- Carries one phase, 225 A, to seven contact blades of a breaker panel, up to 150 A each.
- Datum: x to the right from the blades' middle, y up from the lowest blade, heights from the insulating deck on which the bar lies.
- Blades: 22 x 3 mm, centred at x = 0, every 76.2 mm, tips at 26.5. They fit plug-in breakers that stand at height 9.5; nothing else may rise above that.
- Another phase's blade stands 25.4 above each, in a walled cell with ends rounded to 5.5, reaching x = ±14.5 and 5.5 mm above and below its middle. The cell's cover fills heights 7.5 to 9.5 out to x = ±30 and 22 mm above and below that middle; its ribs rest on the flat finger.
- A rail limits the bar at x = 68.3.
- Plastic pegs, 4.5 mm, at x = 42, 21.4 above each blade.
- Supply: 1/4-20 press-in stud for a 6.5 hole, at x = 38.1, y = 560.3; a wall at x = 21.8 beside it.
- Plug-in and pull-off: 50 N a blade.
- 10,000 a year.

Bar, fingers and blades are one piece, so no joint lies between stud and breaker. It is 3 mm aluminium 6101-T6, pierced, trimmed and bent in a progressive die, then tinned.

I hold aluminium to 2.35 A/mm². The bar, from x = 34.5 to 66.7, has 32.2 x 3 = 97 mm² and runs at 2.33. It widens to x = 25 round the stud. The 5.5 mm peg holes lie where fingers join and add metal.

Beside the neighbour's cell only 9.9 mm of flat finger fits. Its edge therefore turns up through 80 degrees, which brings the section to about 67 mm², as much as the blade. The upturn ends 9.2 mm high, under the breakers.

The bar runs along the strip, so the blades bend across the grain, with a 7.5 mm inside radius, 2.5 thicknesses.

At a finger's root 50 N gives 50 x 34.5 / 34 mm³, about 50 MPa.

The part in build123d (millimetres):

```python
"""Bus bar C. The lowest blade's middle lies at y = 124.7 here, and the deck at z = 9."""

from build123d import *

T, R = 1.5, 1.5  # the panel's steel box: sheet, inside bend radius; the bar's own are BAR_T and BAR_R
FRONT_T = T
FACE = -82
PITCH, ROWS, ROW_0 = 25.4, 21, 112  # 1 in plug-in breakers
ROW_Z = [ROW_0 + (k + 0.5) * PITCH for k in range(ROWS)]
POLE = 38.1
BAY = -FACE - FRONT_T - T
BRANCH_DEPTH = 60.3  # base to shoulder of a 1 in plug-in breaker
SEAT = BAY - BRANCH_DEPTH - 0.2  # the plug-in breakers stand at this height, held down by the panel's front sheet
SHEET_T, BAR_T, BAR_R, WALL = 1, 3, 7.5, 2.5
TONGUE = SHEET_T + BAR_T
DECK = TONGUE + 2 * WALL
BAR_TOP = DECK + BAR_T
MODULE_Z = ROW_Z[1::3]
BAR_IN, BAR_OUT, BAR_FROM, BAR_TO = 34.5, 66.7, 91, 697
PALM_IN, PALM_FROM = 25, 660  # the bar widens round its stud
STAB_W, STAB_TOP = 22, SEAT + 17
FINGER_EDGE, HAUNCH_X, RELIEF = 6.5, (12.5, 21.5), 2.5  # a finger keeps the section of its blade, the stab: it widens past the other phase's cell, and its edge turns up beside its own blade
STUD_Z = 685
STUD_HOLE = 6.5
STAKE_X = 42
STAKE_Y = 4
STAKE_HOLE = 5.5


def strip(plane, points, start, end, t=T, r=R):
    """Bent sheet along a middle line in the plane, from start to end along its normal."""
    with BuildSketch(plane.offset(start)) as section:
        with BuildLine():
            FilletPolyline(*points, radius=r + t / 2)
        trace(line_width=t)
    extrude(section.sketch, amount=end - start, dir=plane.z_dir)


def slab(xs, ys, zs, mode=Mode.ADD):
    with Locations(tuple(sum(span) / 2 for span in (xs, ys, zs))):
        Box(*(abs(b - a) for a, b in (xs, ys, zs)), mode=mode)


FINGER_END = PITCH - BAR_T / 2 - BAR_R
FINGER = [(-BAR_IN, -FINGER_EDGE), (-HAUNCH_X[1], -FINGER_EDGE), (-HAUNCH_X[0], FINGER_EDGE), (STAB_W / 2, FINGER_EDGE), (STAB_W / 2, FINGER_END), (-BAR_IN, FINGER_END)]
UPTURN = 80  # beside the stab the bend ends at this angle, under the breakers
s = 1

z = DECK + BAR_T / 2
with BuildPart() as finger:
    with BuildSketch(Plane.XY.offset(DECK)):
        Polygon(*FINGER, align=None)
    extrude(amount=BAR_T)
    strip(Plane.YZ, [(FINGER_EDGE, z), (PITCH, z), (PITCH, STAB_TOP)], -STAB_W / 2, STAB_W / 2, BAR_T, BAR_R)
    with BuildSketch(Plane.XZ.offset(-FINGER_END)):
        with Locations((-STAB_W / 2, z)):
            Rectangle(BAR_IN - RELIEF - STAB_W / 2, BAR_T, align=(Align.MAX, Align.CENTER))
    revolve(axis=Axis((0, FINGER_END, BAR_TOP + BAR_R), (1, 0, 0)), revolution_arc=UPTURN)
with BuildPart() as bar:
    slab((s * BAR_IN, s * BAR_OUT), (BAR_FROM, BAR_TO), (DECK, BAR_TOP))
    slab((s * PALM_IN, s * BAR_IN), (PALM_FROM, BAR_TO), (DECK, BAR_TOP))
    with Locations([Pos(0, y) * Rot(0, 0, 90 + s * 90) for y in MODULE_Z]):
        add(finger.part)
    with Locations([(s * STAKE_X, y - s * STAKE_Y) for y in MODULE_Z]):
        Hole(STAKE_HOLE / 2)
    with Locations((s * POLE, STUD_Z)):
        Hole(STUD_HOLE / 2)

result = bar.part
```
